- Closes the electronics case on the thigh of a powered leg brace and lets the motor driver's heat out.
- Datum: centre of the case's rim.
- Case: 74 × 120 mm outside, corner radius 4 mm, with four bosses for 2.9 mm tapping screws at ±33 and ±56 mm.
- Cable grommets sit in slots of the end walls that are open toward this part, and must not climb out.
- Circuit board: 68 × 88 mm, centred 8 mm below the middle. The driver stands on it and is cooled by free air only.
- The outer face looks toward the wearer's other leg, so nothing should stand out or catch.
- Keep fingertips off the board.
- Indoor use, opened for service. Ten a year.

A flat cover for ten cases a year is quickest printed with them in PA12 powder, lying flat, with no tool to pay for.

It is a 2 mm plate with the case's own outline, 74 × 120 mm with 4 mm corners, so no edge catches clothing. Flat to the rim, it also closes the grommet slots and keeps the grommets down. Four 3.2 mm holes pass the tapping screws. In plain holes, pan heads would stand 2.4 mm out of the face that should be smooth. So each hole is countersunk at 90° to 6.3 mm across on the outer face, and the screws are countersunk ones of 2.9 × 9.5 mm, whose 1.7 mm heads lie flush in the 2 mm plate.

The driver needs air, so eleven slots of 44 × 2.5 mm lie over the board at a pitch of 6 mm. Together they open about 12 cm². They are narrow enough to keep a fingertip out, and the 3.5 mm webs between them keep the plate stiff. The slots leave the area round the screws whole.

The model, in FreeCAD:

```python
"""Case lid."""

import FreeCAD as App
import Part
from FreeCAD import Vector

SIDES = (-1, 1)  # right, left
CASE = (74, 120, 30)
LID = 2
BOARD_AT = (0, -8)
LID_SCREWS = [(a * (CASE[0] / 2 - 4), b * (CASE[1] / 2 - 4)) for a in SIDES for b in SIDES]
LID_SINK = 6.3  # across the countersinks, for countersunk 2.9 tapping screws

lid = Part.makeBox(CASE[0], CASE[1], LID, Vector(-CASE[0] / 2, -CASE[1] / 2, 0))
corners = [e for e in lid.Edges if e.BoundBox.ZLength > LID / 2]
lid = lid.makeFillet(4, corners)

# vents over the driver
r = 2.5 / 2
x = 44 / 2 - r
slot = Part.Wire([
    Part.LineSegment(Vector(-x, -r, 0), Vector(x, -r, 0)).toShape(),
    Part.Arc(Vector(x, -r, 0), Vector(x + r, 0, 0), Vector(x, r, 0)).toShape(),
    Part.LineSegment(Vector(x, r, 0), Vector(-x, r, 0)).toShape(),
    Part.Arc(Vector(-x, r, 0), Vector(-x - r, 0, 0), Vector(-x, -r, 0)).toShape(),
])
vent = Part.Face(slot).extrude(Vector(0, 0, LID))
vents = [vent.translated(Vector(BOARD_AT[0], BOARD_AT[1] + 6 * (i - 5), 0)) for i in range(11)]
lid = lid.cut(vents)

# the screws' heads lie flush in the outer face
sink = LID_SINK / 2 - 1.6  # depth of the 90 degree countersink
for x, y in LID_SCREWS:
    lid = lid.cut(Part.makeCylinder(1.6, LID, Vector(x, y, 0)))
    lid = lid.cut(Part.makeCone(1.6, LID_SINK / 2, sink, Vector(x, y, LID - sink)))

result = lid
Part.show(result)
```
